Inside an indoor pump controller, eight insulated power transistors and a thermistor must stay below 75 °C at their seat while losing 30 W (3 % of 1,000 W, assumed), in 40 °C air, 14 K warmer at worst, drawn past them at about 2.5 l/s. In mm from a point on the flat steel floor (x right, y forward), M3 screws come up through the floor at x ±35, y ±70; the devices' M3 screws stand at x -19, every 16 from y -46 to 82, their board's M3 spacers at x ±28.5, y -74, 10 and 114, and three M3 cable mounts at x/y -28.5/-95, 0/-102 and 19/-97. The air leaves through an opening 77 wide and 26.5 high in a sheet wall at y -119 to -117.8, neighbours leave room from x -41 to 45 and y -121 to 136, and we need 2,000 coolers a year.

Its air leaves through one low opening, so I make the cooler a bundle of ducts that fills it: 76 x 26 mm, with 0.5 mm free at each side and above. At 240 mm long it reaches 1 mm through the wall.

A year's need is 480 m of one profile, which suits an extrusion in 6063-T6, sawn, drilled and tapped. Twelve 1.5 mm fins at 4.75 mm pitch and two legs form 13 ducts, 3.25 wide and 20 deep, which the floor closes. 

Six 2.5 mm fins with ducts 7 wide would offer 7 × 45 × 240 mm, about 0.076 m². At an assumed 15 W/m²K, 30 W would make 26 K over air that has warmed by 5 K midway. That is 71 °C in 40 °C air but 85 °C, 10 K too hot, in air 14 K warmer. The 13 ducts offer 13 × 42 × 240 mm, about 0.131 m², and laminar air in such narrow ducts gives about 25 W/m²K, so 30 W makes 9 K and the worst case 68 °C if 2.5 l/s still passes. But the same suction draws only about half of that through the narrower ducts; this air warms by 20 K and leaves at 74 °C, which puts the seats at about 77 °C, still 2 K too hot. So I ask the fan's designer for about twice the suction, about 20 Pa across the ducts, for at least 2 l/s and seats near 72 °C. Without it the cooler misses its 75 °C; the test must show how much the ducts pass.

The 6 mm base gives M3 12 turns, its holes over duct centres, clear of the fins. The legs are 7.9 mm thick and leave 1.5 mm outside each floor screw.

The part in CadQuery (millimetres):

```python
"""Heat sink."""

import cadquery as cq

SINK, SINK_BASE, FIN, FINS = (76, 240, 26), 6, 1.5, 12
FIN_PITCH = 4.75  # puts a duct's centre under every screw from above
DRIVE_SHIFT = 20
DEVICES = [(-4 * FIN_PITCH, 16 * k - 66) for k in range(9)]
SINK_FEET = [(x, y) for x in (-35, 35) for y in (-70, 70)]
SINK_TAPPED, SINK_DRILLED = 8, 11
MOUNTS = [(-6 * FIN_PITCH, -95), (0, -102), (4 * FIN_PITCH, -97)]  # on the heat sink: 48 V, brake, motor
DRIVE_HOLES = [(x, y) for x in (-6 * FIN_PITCH, 6 * FIN_PITCH) for y in (-94, -10, 94)]


def holes(points, d, depth, z=0):
    return cq.Workplane("XY", origin=(0, 0, z)).pushPoints(points).circle(d / 2).extrude(depth)


# Fins hang from the base between two thick legs and form ducts with the floor.
duct = cq.Sketch().rect(FIN_PITCH - FIN, 2 * (SINK[2] - SINK_BASE)).vertices().fillet(1)
ducts = (
    cq.Workplane("XZ", origin=(0, SINK[1] / 2, 0))
    .rarray(FIN_PITCH, 1, FINS + 1, 1)
    .placeSketch(duct)
    .extrude(SINK[1])
)

sink = (
    cq.Workplane("XY")
    .box(*SINK, centered=(True, True, False))
    .cut(ducts)
    .edges("|Y")
    .edges("<Z or >Z")
    .fillet(0.5)
)

seats = [(x, y + DRIVE_SHIFT) for x, y in DEVICES + DRIVE_HOLES] + MOUNTS
sink = (
    sink.cut(holes(seats, 3, -(SINK_BASE + 1), SINK[2]))
    .cut(holes(SINK_FEET, 3, SINK_TAPPED))
    .cut(holes(SINK_FEET, 2.5, SINK_DRILLED))
)

result = sink
```
